Frame of a fall-arrest snap hook. Datum: gate pivot, x toward the eye, y toward the spine, mid-plane z = 0; mm.

- Gate: 18 wide channel on an 11.35 pin, swinging 48° inward. Web outside at y = −11.2, ending at x = −108, with a 5.7 slot that widens to 9.7 from x = −103.6.
- Gate springs: bore 19.3, 2.2 to 8.7 off mid-plane; 1.7 wire hooks at (−12, 11).
- Lever pivot (−11.5, 51.5): two 10.85 spigots, 3 long, flanges 7 apart. Spring hook at (−31.5, 64); pressed lever lands at (−37.3, 68.2).
- Lock pin: 8.35, from (6.9, 30.25), 33° anticlockwise about the lever pivot, between gate plates 11 apart.
- Eye (34.5, 4.5), 25 clear. Bowl takes 48.3 tube.
- Eye to bowl, gate shut: 16 kN without set, 40 kN ultimate. Lock pin 56 kN, gate pin 69 kN.
- Outdoors; 60,000 yearly.

The loads call for a hard, tough steel and the volume pays for dies, so I drop forge 42CrMo4, harden it to about 44 HRC and zinc plate it. Hydrogen from electroplating can crack steel this hard under load, so the plated frames must be baked at 200 °C for at least 16 hours, begun within 4 hours of plating and before any passivating. Thickness follows load: 10.5 mm in the bowl, 7 mm between the lever's flanges, and 9.5 mm at eye and lock slot. There the pin presses at 56,000/(8.35 × 9.5) = 710 MPa and the gate's plates still clear by 0.75 mm a side.

A boss 17.5 mm long fills the gate's channel, so the gate pin is sheared rather than bent. A recess round it seats the springs.

The spine beside the bowl is 19.2 mm deep. Alone it reaches its plastic limit near 30 kN, so the nose carries a 4.5 mm tongue with an 8.5 mm head that hooks behind the gate's slot. The 40 kN depends on that tie and must be tested.

Draft is 5°, and 7° inside the eye. Bores and the 8.5 mm slot are machined before hardening.

The model, in CadQuery:

```python
"""Body."""

import cadquery as cq
from math import acos, atan2, cos, degrees, radians, sin, tan

LEVER_PIVOT, LEVER_SLANT = cq.Vector(-11.5, 51.5), -44
ROD = cq.Vector(28, -2.5)  # in the lever
GATE_SWING, LEVER_SWING = 48, 33  # the open gate's tip stands 59 off the nose arm
SIDE_PLAY = 0.5
GATE_OPEN = cq.Location((0, 0, 0), (0, 0, 1), -GATE_SWING)
LEVER_REST = cq.Location(LEVER_PIVOT) * cq.Location((0, 0, 0), (0, 0, 1), LEVER_SLANT)
LEVER_PRESSED = LEVER_REST * cq.Location((0, 0, 0), (0, 0, 1), LEVER_SWING)
ROD_REACH, ROD_ANGLE = ROD.Length, LEVER_SLANT + degrees(atan2(ROD.y, ROD.x))
GATE_HOLE = 11.5
LEVER_HOLE = 8.5
GATE_T, GATE_INSIDE = 3.5, 18
GATE_TIP, GATE_HEEL, GATE_WEB = -108, -16, -11.2
GATE_FLOOR = GATE_WEB + GATE_T
TONGUE = [(-112, -7, 2), (-108, -13.5, 2), (-100, -10.3, 4), (-111.5, -3, 2)]
TONGUE_T, KEY_T, KEY_X = 4.5, 8.5, -103
KEY_PLAY = 0.6
MOUTH_W = TONGUE_T + 2 * KEY_PLAY
LEVER_T = 2
LEVER_FRONT = -35.5
LEVER_WEB = 13.5
FORK_L = 4.5
LEVER_ROOF = LEVER_WEB - LEVER_T
BOWL_T, PAD_T, SHANK_T, RIB_T, EYE_T, PANEL_DEPTH = 10.5, 11.5, 7, 8, 9.5, 0.8
DRAFT, INSIDE_DRAFT, RAMP, EDGE_R = 5, 7, 55, 1.5
EYE, EYE_BORE, EYE_R, EYE_RING_R, EYE_EDGE_R = cq.Vector(34.5, 4.5), 27.5, 19.5, 21.5, 3
BOWL, BOWL_R, TOE_TIP_R = cq.Vector(-114.5, 80.5), 32.5, 2.1  # the bowl takes 48.3 mm scaffold tube
BOSS_R, BOSS_L, BOSS_EDGE_R = 8.8, GATE_INSIDE - SIDE_PLAY, 1  # bears the gate rivet from cheek to cheek, centres the gate and carries its springs
SEAT_T, SEAT_R, SEAT_EDGE = 4.2, 11.5, -4  # room for the gate springs' coils, and for their legs up to this height in the open gate
HOLLOW_R, HOOK_HOLE = 4, 2.5  # a hollow of the spine and a hole in the shank take the springs' hooks
SPOT_D, SPOT_Z = 3, 2.6  # that hole lies on a ramp, and starts in a spot face
SLOT_W, SLOT_SWEEP = LEVER_HOLE, 42  # the lock rod's slot runs out at the back of the shank
PIVOT_BORE = 11  # takes the spacers' spigots
BOWL_ZONE = [(-170, -30, 2), (-100, -30, 2), (-50, 145, 2), (-170, 145, 2)]
EYE_ZONE = [(56, -16, 2), (56, 42, 2), (6, 42, 2), (6, 28, 6), (17, 25, -5), (EYE.x, EYE.y, EYE_RING_R), (15, -16, 2)]
PAD_ZONE = [(-76, 77, 2), (-62, 56, 2), (LEVER_PIVOT.x, LEVER_PIVOT.y, -48), (-42, 92, 2), (-49, 102, 2)]
TOE_ZONE = [(-120, -22, 2), (-90, -22, 2), (-90, -12, 2), (-120, -13, 2)]
RIB_ZONE = [(-64, 58, 1), (-47.5, 41, 1), (-43.5, 46, 1), (-58, 61, 1)]
NECK_ZONE = [(-24, 8, 2), (5, 10, 2), (5, 31, 2), (-20, 20, 2)]  # thick where the lock's load passes from slot to pivot
PANELS = [[(-48, 58.5, 0.5), (-46, 56.5, 1), (-22, 48, 0.5), (LEVER_PIVOT.x, LEVER_PIVOT.y, -10.5), (-22, 55, 0.5)],
          [(-38, 48, 0.5), (-21.5, 29.5, 1), (-10, 37.5, 1)]]
LEVER_WIRE = 1.6
GATE_HOOK, LEVER_HOOK = cq.Vector(-12, 11), cq.Vector(-22, 8.5)  # in the body and in the pressed lever


def polar(radius, angle):
    return cq.Vector(radius * cos(radians(angle)), radius * sin(radians(angle)))


def xy(frame, x, y):
    return (frame * cq.Location((x, y, 0))).toTuple()[0][:2]


def outline(*arcs):
    """A wire of arcs (x, y, radius) and the tangents between them, anticlockwise. A hollow arc has a negative radius, a corner 0."""
    tangents = []
    for (x0, y0, r0), (x1, y1, r1) in zip(arcs, arcs[1:] + arcs[:1]):
        a, b = cq.Vector(x0, y0), cq.Vector(x1, y1)
        lean = round((r0 - r1) / (b - a).Length, 9)
        out = polar(1, degrees(atan2(y1 - y0, x1 - x0) - acos(lean)))
        tangents.append((a + out * r0, b + out * r1, cq.Vector(-out.y, out.x)))
    edges = []
    for (_, arrive, heading), (leave, onward, _) in zip(tangents[-1:] + tangents, tangents):
        if leave != arrive:
            edges.append(cq.Edge.makeTangentArc(arrive, heading, leave))
        if onward != leave:
            edges.append(cq.Edge.makeLine(leave, onward))
    return cq.Wire.assembleEdges(edges)


def grown(arcs, by, z):
    return outline(*((x, y, r + by) for x, y, r in arcs)).moved(cq.Location((0, 0, z)))


def slab(arcs, thickness):
    """The upper half of a forged plate: drafted from the parting, with a rounded edge."""
    top = grown(arcs, -thickness / 2 * tan(radians(DRAFT)), thickness / 2)
    plate = cq.Workplane(obj=cq.Solid.makeLoft([outline(*arcs), top], True))
    return plate.faces(">Z").edges().fillet(EDGE_R)


def ramped(arcs, z, foot):
    """The room of a relief or hollow that has this outline at height z and widens by a ramp to the height foot."""
    wide = grown(arcs, abs(z - foot) * tan(radians(RAMP)), foot)
    return cq.Workplane(obj=cq.Solid.makeLoft([grown(arcs, 0, z), wide], True))


def body_rim():
    """The body at its parting."""
    lever_hollow = LEVER_HOOK.y - LEVER_WIRE / 2 + HOLLOW_R
    toe = GATE_WEB + MOUTH_W / 2 * tan(radians(DRAFT))  # the keyhole's jaws rest on its drafted flanks
    return [
        (EYE.x, EYE.y, EYE_R), (26.5, 34.5, -6),
        (14, 34.5, 5), (LEVER_PIVOT.x, LEVER_PIVOT.y, LEVER_ROOF - 1),  # back of the shank, under the lever
        (*xy(LEVER_PRESSED, -13, LEVER_ROOF - 6), 5), (*xy(LEVER_PRESSED, LEVER_HOOK.x, lever_hollow), -HOLLOW_R),
        (*xy(LEVER_PRESSED, -28.5, LEVER_ROOF - 3), 3), (*xy(LEVER_PRESSED, LEVER_FRONT + FORK_L, LEVER_ROOF + 3), -3),  # lever's stop
        (-50, 86.5, 5), (-28, 138, -50),  # hump
        (-113, 85, 47), (-117.5, 78, 42),  # back of the bowl
        (-105, -6, 11.5), (-97.5, toe - TOE_TIP_R, TOE_TIP_R), (GATE_TIP, toe + 1.5, -1.5),  # toe and neck
        (-139.5, -7.5, 30), (BOWL.x, BOWL.y, -BOWL_R),  # nose arm and bowl
        (-70, 64.5, -6), (-58, 66.5, 6), (-33, 17, -8),  # inside of the spine
        (*xy(GATE_OPEN, -21.2, GATE_FLOOR + 3), 3), (*xy(GATE_OPEN, GATE_HEEL, GATE_FLOOR - 3.5), -4),  # gate's stop
        (0, 0, BOSS_R + 1.5), (10, -16.5, -8)]  # round the gate's boss


def make_forging():
    rim = body_rim()
    seat = [(0, 0, SEAT_R), (*xy(GATE_OPEN, -16, SEAT_EDGE + 4), -4), (*xy(GATE_OPEN, -32, SEAT_EDGE - 2), 2), (-30, -14, 2), (6, -14, 2)]
    forging = slab(rim, SHANK_T)
    for thickness, zones in (RIB_T, [RIB_ZONE]), (EYE_T, [EYE_ZONE, NECK_ZONE]), (BOWL_T, [BOWL_ZONE]), (PAD_T, [PAD_ZONE, TOE_ZONE]):
        plate = slab(rim, thickness)
        for zone in zones:
            forging = forging.union(plate.intersect(ramped(zone, thickness / 2 + 0.1, SHANK_T / 4)))
    forging = forging.union(slab(TONGUE, TONGUE_T))
    key_side = (
        cq.Workplane("XY")
        .box(50, 80, 50, centered=(False, True, True))
        .rotate((0, 0, 0), (0, 1, 0), DRAFT)
        .translate((KEY_X, 0, 0))
    )
    forging = forging.union(slab(TONGUE, KEY_T).intersect(key_side))
    for panel in PANELS:
        forging = forging.cut(ramped(panel, SHANK_T / 2 - PANEL_DEPTH, SHANK_T / 2 + 0.1))
    forging = forging.cut(ramped(seat, SEAT_T / 2, EYE_T / 2 + 0.1))

    boss = cq.Workplane("XY", origin=(0, 0, SEAT_T / 2)).circle(BOSS_R).extrude((BOSS_L - SEAT_T) / 2, taper=DRAFT)
    boss_room = cq.selectors.BoxSelector(
        (-BOSS_R - 0.2, -BOSS_R - 0.2, SEAT_T / 2 - 0.1), (BOSS_R + 0.2, BOSS_R + 0.2, BOSS_L / 2 + 0.1), boundingbox=True)
    forging = forging.union(boss).edges(boss_room).edges("%CIRCLE").fillet(BOSS_EDGE_R)

    bore = cq.Workplane("XY", origin=(EYE.x, EYE.y, 0)).circle(EYE_BORE / 2).extrude(EYE_T / 2, taper=-INSIDE_DRAFT)
    bore_r = EYE_BORE / 2 + EYE_T / 2 * tan(radians(INSIDE_DRAFT)) + 0.2
    bore_mouth = cq.selectors.BoxSelector(
        (EYE.x - bore_r, EYE.y - bore_r, EYE_T / 2 - 0.1), (EYE.x + bore_r, EYE.y + bore_r, EYE_T / 2 + 0.1), boundingbox=True)
    forging = forging.cut(bore).edges(bore_mouth).fillet(EYE_EDGE_R)
    return forging.mirror("XY", union=True)


holes = (
    cq.Workplane("XY")
    .circle(GATE_HOLE / 2)
    .moveTo(LEVER_PIVOT.x, LEVER_PIVOT.y).circle(PIVOT_BORE / 2)
    .moveTo(GATE_HOOK.x, GATE_HOOK.y).circle(HOOK_HOLE / 2)
    .extrude(BOSS_L, both=True)
)

slot_end, slot_middle = ROD_ANGLE + SLOT_SWEEP, ROD_ANGLE + SLOT_SWEEP / 2
inner, outer = ROD_REACH - SLOT_W / 2, ROD_REACH + SLOT_W / 2
slot_start = polar(outer, ROD_ANGLE)
slot = (
    cq.Workplane("XY", origin=(LEVER_PIVOT.x, LEVER_PIVOT.y, 0))
    .moveTo(slot_start.x, slot_start.y)
    .threePointArc(polar(outer, slot_middle), polar(outer, slot_end))
    .threePointArc(polar(ROD_REACH, slot_end) + polar(SLOT_W / 2, slot_end + 90), polar(inner, slot_end))
    .threePointArc(polar(inner, slot_middle), polar(inner, ROD_ANGLE))
    .threePointArc(polar(ROD_REACH, ROD_ANGLE) + polar(SLOT_W / 2, ROD_ANGLE - 90), slot_start)
    .close()
    .extrude(BOSS_L, both=True)
)

spot = cq.Workplane("XY", origin=(GATE_HOOK.x, GATE_HOOK.y, SPOT_Z)).circle(SPOT_D / 2).extrude(EYE_T)

result = make_forging().cut(holes).cut(slot).cut(spot)
```
